Small trailing wheel for an indoor robot on hard floors.
- Datum: the axle's centre, midway between the fork's legs.
- Axle: fixed steel pin, 4.0 diameter.
- Fork legs: inner faces 15.5 apart.
- Floor: 13.5 below the axle while the robot stands level. The wheel must then hang 1 clear of it, and touch only when the robot rocks.
- Fixed pivot parts above: nearest edge 11.8 up and 6.2 ahead of the axle.
- Load up to 8.5 N, about 230 rpm. The wheel is also dragged sideways while the fork swings round.
- No lubrication by the user, and no separate bearing.
- 40,000 a year.

The floor gap fixes the diameter at 25. The pivot parts are 13.3 from the axle, so the tread passes them by 0.8.

PA6 runs on a steel pin without a bush. The drafted bore bears only near its middle. Once it has worn by 0.01 there, the band is about 2 long and the pressure 8.5 / (4 x 2) = 1.1 MPa. At the pin's 0.05 m/s, PA6 still takes that dry.

The tread is 13 wide and crowned by 1.5, with rounded edges, so it meets the floor near its middle and scrubs less when the fork swings. The hub is 15 long. It keeps the wheel's sides off the fork and leaves 0.25 at each leg.

A solid wheel would sink and cool slowly in the mould. A ring groove from one side, between diameters 11 and 17.6, leaves a 2.8 web and walls of similar thickness. The other side stays closed.

The bore is 4.2 in the middle, where two core pins meet, and widens slightly toward both ends with their draft. A lead-in helps the pin enter.

CAD program (build123d, mm):

```python
"""Caster wheel. A crowned tread, and a hub that keeps its sides off the fork. The axle pin enters from -z, the cored side."""

from math import radians, tan
from build123d import *

LEAD_IN = 0.3
DRAFT = 0.6
ROLLER_D, ROLLER_W, ROLLER_CROWN, ROLLER_EDGE_R, ROLLER_HUB_D, ROLLER_HUB_W, ROLLER_BORE = 25, 13, 1.5, 1, 8.5, 15, 4.2
ROLLER_GROOVE_D, ROLLER_WEB = (11, 17.6), 2.8  # one side is cored out to mould the wheel


def outline(corners, plane=Plane.XY):
    """A closed sketch through corners (x, y); a third number rounds that corner."""
    with BuildSketch(plane) as sketch:
        with BuildLine():
            Polyline([corner[:2] for corner in corners], close=True)
        make_face()
        for x, y, *radius in corners:
            if radius:
                fillet(sketch.vertices().sort_by_distance((x, y, 0))[0], radius[0])
    return sketch.sketch


def turned(corners):
    """A round body about z, from the corners (radius, z) of its section."""
    with BuildPart() as body:
        revolve(outline(corners, Plane.XZ), Axis.Z)
    return body.part


outer, edge, bore = ROLLER_D / 2, ROLLER_D / 2 - ROLLER_CROWN, ROLLER_BORE / 2
with BuildPart() as wheel:
    with BuildSketch(Plane.XZ) as section:
        with BuildLine():
            ThreePointArc((edge, -ROLLER_W / 2), (outer, 0), (edge, ROLLER_W / 2))
            Polyline((edge, ROLLER_W / 2), (0, ROLLER_W / 2), (0, -ROLLER_W / 2), (edge, -ROLLER_W / 2))
        make_face()
        fillet(section.vertices().group_by(Axis.X)[-1], ROLLER_EDGE_R)
    revolve(axis=Axis.Z)
    Cylinder(ROLLER_HUB_D / 2, ROLLER_HUB_W)
    near, far = (diameter / 2 for diameter in ROLLER_GROOVE_D)
    mouth, floor = -ROLLER_W / 2, ROLLER_W / 2 - ROLLER_WEB
    add(turned([(near, mouth), (far, mouth), (far - 0.2, floor, 1), (near + 0.2, floor, 1)]), mode=Mode.SUBTRACT)
    # The bore widens from the middle with its draft, and has a lead-in
    end = ROLLER_HUB_W / 2
    wide = bore + end * tan(radians(DRAFT))
    add(turned([(0, -end), (wide + LEAD_IN, -end), (wide, LEAD_IN - end), (bore, 0), (wide, end), (0, end)]), mode=Mode.SUBTRACT)

result = wheel.part
```
